Front half of a drone's camera head. It must hold the camera square, keep the tilt servo from shifting and present a tidy face with two lenses, of which only the lower is real.

Coordinates from the tilt axis: x across, y up, z forward, mm. The rear shell meets you at z 7.3. Its outline there is 21 wide at y −13.6 and 27.4 wide at y 14, with a 1.2 wall. Its two 1.4 × 5 screws come from behind at (±5.2, 7), through 1.6 mm holes in seats ending at z 0.5. The servo's front face lies at z 3.1.

The camera is 7.4 square and 3.5 deep, with a barrel 5 across and 1.1 long, centred at (0, −6.2), its mounting face at z 7.3. Two glossy panels, 1 thick, lie with their backs at z 8.5: one 13.8 to 14 wide from y −10.3 to −2.1, one 15.2 to 18.6 wide from y 1.4 to 10.5. The lens panes, 6 across, sit at (0, −6.2) and (−3.1, 5.8). Camera, panels and panes are all glued to your part.

100,000 a year.

Everything here faces either forward or back, so one ABS moulding, parted at the joint with the shell, does it without slides.

In front, two recesses take the panels with 0.1 mm round their edges. Their walls slope outward to the face at z 10.8, which frames the panels. Each recess has a small notch for the stub left by its panel's gate. Behind the upper pane I mould a ring and a dome, so the false lens costs no extra piece.

Left solid round and between the recesses, the frame would be over 3 mm thick beside floors of 1.2, and its face would show sink marks. So I core it from behind with grooves 2 mm deep, which leave 1.5 mm under the face and walls of 0.7 to 1 mm. Walls of 1.2 would close the groove along the bottom; as it is, its floor there is 0.4 mm wide. Beside each gate notch the wall thins to 0.5 mm, for a stretch of 2.4 mm that carries no load. Tabs 4 mm wide would plug the grooves and keep the frame thick there, so each is a rib 0.7 mm thick that stands across its groove, from the floor up.

Behind, a 5.1 mm hole centres the camera's barrel. Two short walls stand 0.1 mm from the camera's sides and run on to z 3.15, where they keep the servo in its place. So the same walls do both jobs. But they reach only the camera's upper half, and with the play at the barrel they let it turn about 2.7° round its lens. So I glue it in a fixture that bears on 6 mm of its straight lower edge and holds it level until the glue sets; true to 0.05 mm, that leaves less than 0.5° (0.05 / 6). Two bosses, 3.2 mm across, reach back to z 0.5 to meet the screws, with pilots 4.8 mm deep. Three tabs, 1.5 mm long, guide the frame into the shell. They have about 0.25 mm of room at the top. The screws have 0.1 mm of play all round in their holes. They sit 5.2 mm either side of the middle and 20.6 mm above the lower edge, so alone they would let that edge end up 0.4 mm to one side (0.1 / 5.2 × 20.6), which is not tidy. So the side tabs, 14 mm below the screws, reach out to 0.1 mm from the shell, and the step stays under 0.2 mm (0.1 + 0.2 / 14 × 6.6).

The part in CadQuery (millimetres):

```python
"""Head frame."""

import math
import cadquery as cq

WALL = 1.2
DRAFT = 0.6  # degrees, on tabs, grooves, walls, bosses and gate notches; the bores are straight
GATE_ROOM = 0.5  # for what is left of a gate
PILOT = 1.1
PILOT_DEPTH = 4.8
BOSS = 3
FACE_Z = 10.8
SPLIT_Z = 7.3
CORE_Z, CORE_WALL = 9.3, 1  # floor of the grooves behind, and the walls beside them
TAB, TAB_Y = 0.7, -7  # thickness of the tabs, and height of the side ones
FACE = [(9.3, -12.2, 1.5), (9.8, 0), (12.3, 13.3, 2)]
GIRTH = [(10.5, -13.6, 2.5), (11.4, 0), (13.7, 14, 3)]
LOWER_MOUTH, LOWER_PANEL = [(8.3, -11.2, 0.8), (8.6, -0.6, 0.8)], [(7, -10.4, 0.8), (7.1, -2, 0.8)]
UPPER_MOUTH, UPPER_PANEL = [(8.8, 0.7, 0.8), (11, 12.2, 1.2)], [(7.7, 1.3, 0.8), (9.4, 10.6, 1.2)]
PANEL_Z, PANEL_THICK, PANEL_GATE_X = 8.5, 1, 4
LOWER_LENS = (0, -6.2)
UPPER_LENS = (-3.1, 5.8)
HEAD_SCREW, HEAD_SEAT = (5.2, 7), 0.5
SERVO_HALF = 3.1
CAMERA_SIDE, CAMERA_BARREL = 7.4, 5


def level(z):
    return cq.Workplane("XY", origin=(0, 0, z))


def pad(at, width, length):
    x, y = width / 2, length / 2
    return [(at[0] - x, at[1] - y), (at[0] + x, at[1] - y), (at[0] + x, at[1] + y), (at[0] - x, at[1] + y)]


def whole(half):
    """A symmetric outline from its right half."""
    return [*half, *((-x, *rest) for x, *rest in reversed(half))]


def corners(points):
    """Each corner of a closed outline: its place, the directions into and out of it, and its radius."""
    spots = [cq.Vector(p[0], p[1]) for p in points]
    for k, p in enumerate(points):
        into = (spots[k] - spots[k - 1]).normalized()
        out = (spots[(k + 1) % len(spots)] - spots[k]).normalized()
        yield spots[k], into, out, p[2] if len(p) > 2 else 0


def inset(points, by):
    """A closed counterclockwise outline moved inward; its corner radii follow."""
    out = []
    for p, a, b, r in corners(points):
        q = p + cq.Vector(0, 0, 1).cross(a + b) * (by / (1 + a.dot(b)))
        out.append((q.x, q.y, r and r - by))
    return out


def outline(points, sketch):
    """A closed wire from corners (a, b) or (a, b, radius)."""
    for k, (p, a, b, r) in enumerate(corners(points)):
        half = a.getAngle(b) / 2
        reach = r * math.tan(half)
        start, end = p - a * reach, p + b * reach
        sketch = sketch.lineTo(start.x, start.y) if k else sketch.moveTo(start.x, start.y)
        if r:
            middle = p + (b - a).normalized() * (r / math.cos(half) - r)
            sketch = sketch.threePointArc((middle.x, middle.y), (end.x, end.y))
    return sketch.close()


def ruled(*sketches):
    return cq.Workplane(obj=cq.Solid.makeLoft([s.val() for s in sketches], True))


def prism(points, root, tip):
    """An extrusion that widens from its root to its tip by the draft."""
    growth = (tip - root) * math.tan(math.radians(DRAFT))
    return ruled(outline(points, level(root)), outline(inset(points, -growth), level(tip)))


frame = ruled(outline(whole(GIRTH), level(SPLIT_Z)), outline(whole(FACE), level(FACE_Z)))
for mouth, panel in ((LOWER_MOUTH, LOWER_PANEL), (UPPER_MOUTH, UPPER_PANEL)):
    recess = ruled(
        outline(whole(mouth), level(FACE_Z)),
        outline(whole(panel), level(PANEL_Z + PANEL_THICK)),
        outline(whole(panel), level(PANEL_Z)),
    )
    gate = prism(pad((PANEL_GATE_X, panel[0][1]), 2.4, 2 * GATE_ROOM), PANEL_Z, FACE_Z)  # room for the panel's gate
    frame = frame.cut(recess).cut(gate)

# Grooves core the rim and the bar between the recesses from behind; the tabs' ribs stand across them
grooves = ruled(
    outline(inset(whole(GIRTH), CORE_WALL), level(SPLIT_Z)),
    outline(inset(whole(FACE), CORE_WALL), level(FACE_Z)),
).intersect(cq.Workplane("XY").box(30, 30, CORE_Z, centered=(True, True, False)))
for kept in (
    inset(whole(LOWER_PANEL), -CORE_WALL),
    inset(whole(UPPER_PANEL), -CORE_WALL),
    pad((0, TAB_Y), 30, TAB),
    pad((0, 12), TAB, 4),
):
    grooves = grooves.cut(prism(kept, SPLIT_Z, FACE_Z))
frame = frame.cut(grooves)

# Behind: guiding tabs, screw bosses, and walls that flank the camera and end 0.05 short of the servo
inner = inset(whole(GIRTH), WALL + 0.25)
top_tab = (
    level(SPLIT_Z)
    .moveTo(0, inner[2][1] - 1.6)
    .rect(TAB, 1.6 - 0.3, centered=(True, False))
    .extrude(-1.5, taper=DRAFT)
)
side_tab = (
    level(SPLIT_Z)
    .moveTo(inner[0][0] - 1.3, TAB_Y)
    .rect(1.3 + 0.38, TAB, centered=(False, True))
    .extrude(-1.5, taper=DRAFT)
)
boss = level(SPLIT_Z).moveTo(*HEAD_SCREW).circle((BOSS + 0.2) / 2).extrude(HEAD_SEAT - SPLIT_Z, taper=DRAFT)
wall = (
    level(SPLIT_Z)
    .moveTo(CAMERA_SIDE / 2 + 0.75, LOWER_LENS[1] + 2)
    .rect(1.3, 3)
    .extrude(SERVO_HALF + 0.05 - SPLIT_Z, taper=DRAFT)
)
frame = frame.union(top_tab)
for part in (side_tab, boss, wall):
    frame = frame.union(part).union(part.mirror("YZ"))

barrel = level(PANEL_Z).moveTo(*LOWER_LENS).circle((CAMERA_BARREL + 0.1) / 2).extrude(SPLIT_Z - PANEL_Z)
pilot = level(HEAD_SEAT).moveTo(*HEAD_SCREW).circle(PILOT / 2).extrude(PILOT_DEPTH)
frame = frame.cut(barrel).cut(pilot).cut(pilot.mirror("YZ"))

# The dummy lens: a ring and a dome moulded behind its pane
rings = [(0, 1), (2.2, 1), (2.2, 0), (2, -0.25), (1.7, -0.25), (1.55, 0), (1.3, 0), (1.1, -0.3), (0.6, -0.05, 1), (0, -0.05)]
lens = outline(rings, cq.Workplane("XZ", origin=(*UPPER_LENS, PANEL_Z))).revolve(360, (0, 0, 0), (0, 1, 0))

result = frame.cut(lens)
```
